This is the middle body of a small servo motor. It grips the stator and joins the two end shields; 20,000 a year. Measure from the rear joint face and the axis.

- Stator: 55.1 ± 0.023 mm outside, 27.5 long, starting at 6.4, inserted from the rear. It must stay tight at 95 °C.
- Front joint at 43. Spigots 3.2 long: 54.96 rear, 53.96 front. An O-ring of 55 x 1 seals each.
- M3 screws 27 mm out and 16.5 to one side of each flat's middle: four in front (on the left, seen from outside with the front up), eight at the rear (both sides).
- M5 mounting screws with 8.5 mm heads pass along the diagonals, 35 from the axis.
- On one flat: M2 screws at 9.5, 12.5 to each side; an M2.5 earth screw at 12.5, 5.5 to the left, seen the same way; three 1.6 mm leads come out near 6, in a rubber collar 9 x 6 outside with 2 mm corners.

Stay within 62 mm square. Peak torque is 1.27 N m. The motor gets hosed.

The bore must be round and parallel under thin walls, so I use a sawn length of 6063-T6 extrusion, which has no draft, and bore it.

The body is 60 mm square, with corner channels whose floors lie 30.5 mm from the axis. M5 heads pass with 0.25 mm to spare. The wall over the stator is 2.5 mm at the flats.

The 55 mm bore ends in a shoulder at 33.9, where it drops to 54, so the stator finds its own depth. Interference is 0.1 mm. Aluminium outgrows steel by 0.047 mm up to 95 °C, so about half the grip remains at nominal size. At the loosest fit, 55.077 in 55.015, only 0.062 - 0.047 = 0.015 mm is left. At a friction of 0.1, each 0.001 mm of grip in a 2.5 mm wall holds over 1 N m, so the peak torque still can't turn the stator. At nominal size the hoop stress in the plain wall is at most 0.1/55 × 70,000 = 127 MPa. With the bore held to ± 0.015 mm it can reach 176 MPa, near the alloy's yield strength, so the tightest fit needs a test.

Counterbores 0.75 deep squeeze the 1 mm O-rings by a quarter. The M3 threads are 6.5 deep. A 9 x 6 window with 2 mm corners lets the leads out. The M2 holes are blind, drilled 4.2 deep, so they don't open into the bore.

The model, in CadQuery:

```python
"""Housing."""

import math
import cadquery as cq

FRAME = 60
HOUSING_L = 43
LOBE_W = 39.4  # the four flats between the corner channels
CHANNEL_AF = 61  # across the floors of opposite channels
LOBE_R = 1.6
CHANNEL_R = 1
SCREW_OUT = 27  # body screws stand in pinwheels: this far out,
SCREW_ASIDE = 16.5  # and this far beside the middle of a flat
TAPS = {2: (0.4, 1.6), 2.5: (0.45, 2.05), 3: (0.5, 2.5), 4: (0.7, 3.3)}  # ISO metric: pitch, tap drill
DRILL_POINT = 140
LEAD = 0.4  # lead-in chamfers
STATOR_D = 55
FRONT_BORE = 54
GLAND_D, GLAND_H = 58, 0.75  # counterbores for the O-rings
STACK_START = 6.4
BODY_TAP, BODY_DRILL = 6.5, 8.5  # depths
WINDOW_W, WINDOW_H, WINDOW_R, WINDOW_AT = 9, 6, 2, 6  # for the phase leads
OUTLET_AT = 9.5  # middle of the power outlet
SMALL_TAP, SMALL_DRILL = 3.6, 4.2  # depths of the M2 holes
EARTH_Y = 5.5
EARTH_AT = 12.5
SHEET = 0.5
SHEETS = 55
STACK_L = SHEET * SHEETS
EAR_Y = 12.5


def tan(degrees):
    return math.tan(math.radians(degrees))


def turned(x, y, degrees):
    c, s = math.cos(math.radians(degrees)), math.sin(math.radians(degrees))
    return x * c - y * s, x * s + y * c


def pinwheel(hand):
    """Four screw places; hand -1 holds both end shields, +1 the cover behind the rear one."""
    return [turned(hand * SCREW_ASIDE, -SCREW_OUT, 90 * k) for k in range(4)]


def lathe(corners):
    """Half a section, as (radius, z), revolved about z."""
    return cq.Workplane("XZ").polyline(corners).close().revolve(360, (0, 0), (0, 1))


def body_corners():
    """The square with four corner channels that housing, shields and cover share."""
    flat, flank = FRAME / 2, LOBE_W / 2
    root = CHANNEL_AF / 2 * math.sqrt(2) - flank
    quarter = [(flat, flank), (root, flank), (flank, root), (flank, flat)]
    return [turned(x, y, 90 * k) for k in range(4) for x, y in quarter]


def tap(size, thread, depth):
    """A blind tapped hole, down from z = 0."""
    core = TAPS[size][1] / 2
    return lathe([(0, 0), (size / 2, 0), (size / 2, -thread), (core, -thread), (core, -depth), (0, -depth - core / tan(DRILL_POINT / 2))])


def side_plane(out, z):
    """On the outlet side of the body: x toward the shaft end, z outward."""
    return cq.Plane(origin=(-out, 0, z), xDir=(0, 0, 1), normal=(-1, 0, 0))


def housing_bore_profile():
    """From the rear face to the front face."""
    shoulder, rear, front, gland = STACK_START + STACK_L, STATOR_D / 2, FRONT_BORE / 2, GLAND_D / 2
    return [(gland, 0), (gland, GLAND_H), (rear + LEAD, GLAND_H), (rear, GLAND_H + LEAD), (rear, shoulder), (front, shoulder),
            (front, HOUSING_L - GLAND_H - LEAD), (front + LEAD, HOUSING_L - GLAND_H), (gland, HOUSING_L - GLAND_H), (gland, HOUSING_L)]


def reach(edge):
    """How far out an upright edge stands, square to the flats."""
    return max(abs(edge.Center().x), abs(edge.Center().y))


housing = (
    cq.Workplane("XY")
    .polyline(body_corners()).close()
    .extrude(HOUSING_L)
    .edges("|Z").filter(lambda e: reach(e) > FRAME / 2 - 0.1).fillet(LOBE_R)
    .edges("|Z").filter(lambda e: reach(e) < 25).fillet(CHANNEL_R)
    .cut(lathe([(0, 0), *housing_bore_profile(), (0, HOUSING_L)]))
)

body_tap = tap(3, BODY_TAP, BODY_DRILL)
for x, y in pinwheel(-1):
    housing = housing.cut(body_tap.translate((x, y, HOUSING_L)))
rear_tap = body_tap.rotate((0, 0, 0), (1, 0, 0), 180)
for x, y in pinwheel(-1) + pinwheel(1):
    housing = housing.cut(rear_tap.translate((x, y, 0)))

# under the power outlet: lead window, two screws and the earth screw
side = side_plane(FRAME / 2, 0)
window = (
    cq.Workplane(side)
    .center(WINDOW_AT, 0)
    .rect(WINDOW_H, WINDOW_W)
    .extrude(-5)
    .edges("|X").fillet(WINDOW_R)
)
housing = housing.cut(window)
small_tap = tap(2, SMALL_TAP, SMALL_DRILL).rotate((0, 0, 0), (0, 1, 0), -90)
for y in (EAR_Y, -EAR_Y):
    housing = housing.cut(small_tap.translate((-FRAME / 2, y, OUTLET_AT)))
housing = housing.cut(cq.Workplane(side).center(EARTH_AT, EARTH_Y).circle(2.5 / 2).extrude(-5))

result = housing
```
